Two roof beams of a robot cell, 70 mm square, run side by side with 560 mm between their inner faces. A steel plate is welded under them, and a robot head of about 130 kg is bolted to it from below. Its bolts sit 328 mm either side of the roof's centre and 205 mm to the front and back of it, away from the beams.

I need the cross member that joins the beams above each pair of bolts, 120 a year. It must hold to both beams and to the plate. Openings for the motors reach 262 mm from the centre, so stay outside that, and don't rise above the beams. Each member carries half the head, 0.65 kN, plus up to 350 N of shaking. The plate must not flex.

I continue the beams' own depth with 70 x 70 x 4 box section in S235, sawn square at 560 mm. The top stays level with the beams, and the flat underside lies on the plate for welding. With its middle 315 mm from the roof's centre, the section covers 280 to 350. That puts it over the bolts at 328 and leaves 18 mm to the motor openings.

Strength is no question. Half the head and the shaking, together 1 kN on two bolts, each 75 mm from an end, bend it with about 38 N m, or 2 MPa. The depth is there for stiffness. Because both ends are closed by welding, a 6 mm hole in the top, 150 mm from one end, vents the inside. No other work is needed.

CAD program (FreeCAD, mm):

```python
"""Roof tie. It lies along x with its top toward +z; the origin is the middle of one sawn end, not the roof's centre."""

import FreeCAD as App
import Part
from FreeCAD import Vector

BRACE, BRACE_WALL, BRACE_CORNER = 70, 4, 8
ROOF_BEAM_Y = 315
ROOF_TIE_L = 2 * ROOF_BEAM_Y - BRACE
VENT_HOLE, VENT_AT = 6, 150  # lets the air out of a closed tube while it is welded


def bore(at, way, d, depth):
    return Part.makeCylinder(d / 2, depth, Vector(*at), -Vector(*way))


BRACE_TUBE = (BRACE, BRACE_WALL, BRACE_CORNER)


def rounded_bar(size, length, corner):
    bar = Part.makeBox(length, size, size, Vector(0, -size / 2, -size / 2))
    return bar.makeFillet(corner, [e for e in bar.Edges if e.BoundBox.XLength > length / 2])


def box_tube(section, length, holes):
    """A sawn length of box section along x."""
    size, wall, corner = section
    tube = rounded_bar(size, length, corner).cut(rounded_bar(size - 2 * wall, length, corner - wall))
    for at, way, d in holes:
        tube = tube.cut(bore(at, way, d, wall + 1))
    return tube


def vent_hole(size, way):
    return ((VENT_AT, 0, way * size / 2), (0, 0, way), VENT_HOLE)


ROOF_TIE_CUT = (BRACE_TUBE, ROOF_TIE_L, [vent_hole(BRACE, 1)])

result = box_tube(*ROOF_TIE_CUT)
Part.show(result)
```
